- Two 3 mm vacuum tubes come down through a hollow shaft that swings 296°. This part holds them on the shaft's axis below its end, so that they twist in the bore and bend only further down.
- Datum: shaft axis; z 0 at the underside of the lifting carriage, which this part rides on.
- Carriage: flat rear face at x -25, from z 0 to 12, two M3 threads at y ±4.5, z 6.
- The turning shaft, 12 mm across there with an 8 mm bore, ends at z -11. Its lock nut sweeps a 10 mm radius down to z -9.
- The tube bundle is 6 mm across and is fixed with a cable tie.
- Room: a cover at x -38.5, the base at z -67 with the lift lowest.
- Twist from the tubes is slight. Clean room, 60 a year.

The fixing face is 25 mm off the axis and the tubes must be held on it, so the strip has to go down past the lock nut and then step inward beneath the shaft. Two opposite bends in a 2 mm strip of 5052-H32, 18 mm wide, do this. The load is slight, so a laser-cut bent strip is enough.

The step runs at z -14 and its upper face is at z -13, which leaves 2 mm below the turning shaft. The last leg's front face stands at x -3. The tie draws the two tubes side by side onto it, so their middle lies at x -1.5, which is 1.5 mm off the axis that they must be held on. So the part as drawn misses this need: the leg must move 1.5 mm toward the axis, its front face to x -1.5, with `inner = -TUBE_D / 2 - GUIDE_T / 2`. The tubes' outer sides then reach 1.5 + 1.5 = 3 mm from the axis however the pair is twisted, 1 mm inside the bore's radius of 4 mm.

Notches in both edges at z -24 form a waist, 5 mm deep on each side, where the tie can't slip up or down. That is 13 mm below the shaft's end, so once the leg is moved the tubes leave the bore straight and don't rub on its rim. The strip ends 6 mm below the waist. Two 3.4 mm holes fix it.

The model, in CadQuery:

```python
"""Tube anchor. Holds the tubes on the axis under the shaft: they twist in its bore clear of the rim, and bend only in the loop below."""

import cadquery as cq

CLEAR = {2: 2.4, 3: 3.4, 4: 4.5, 5: 5.5}
CARRIAGE_Z = 79
SHELF_H = 12
SHELF_TAIL = 25
TUBE_D = 3
ANCHOR_JOG_Z, ANCHOR_TIE_Z, ANCHOR_END_Z = 65, 55, 49
GUIDE_W = 18
GUIDE_T = 2
GUIDE_NOTCH, GUIDE_HOLES = (10, 5), (-4.5, 4.5)


def corner(x, z):
    """Selects the edge across the strip at a corner of its profile."""
    return cq.selectors.NearestToPointSelector((x, 0, z))


outer, inner = -SHELF_TAIL - GUIDE_T / 2, -TUBE_D - GUIDE_T / 2
jog, waist, tip = (z - CARRIAGE_Z for z in (ANCHOR_JOG_Z, ANCHOR_TIE_Z, ANCHOR_END_Z))
half = GUIDE_T / 2

# The bent strip
anchor = (
    cq.Workplane("XZ")
    .polyline([
        (outer - half, SHELF_H),
        (outer - half, jog - half),
        (inner - half, jog - half),
        (inner - half, tip),
        (inner + half, tip),
        (inner + half, jog + half),
        (outer + half, jog + half),
        (outer + half, SHELF_H),
    ])
    .close()
    .extrude(GUIDE_W / 2, both=True)
    .edges("|Y")
    .edges(corner(outer + half, jog + half) + corner(inner - half, jog - half))
    .fillet(GUIDE_T)
    .edges("|Y")
    .edges(corner(outer - half, jog - half) + corner(inner + half, jog + half))
    .fillet(2 * GUIDE_T)
)

# Notches at the waist
notches = (
    cq.Workplane("YZ", origin=(inner - half, 0, 0))
    .pushPoints([(side * GUIDE_W / 2, waist) for side in (-1, 1)])
    .slot2D(*GUIDE_NOTCH)
    .extrude(GUIDE_T)
)

# Screw holes
holes = (
    cq.Workplane("YZ", origin=(-SHELF_TAIL, 0, 0))
    .pushPoints([(y, SHELF_H / 2) for y in GUIDE_HOLES])
    .circle(CLEAR[3] / 2)
    .extrude(-GUIDE_T)
)

result = anchor.cut(notches).cut(holes)
```
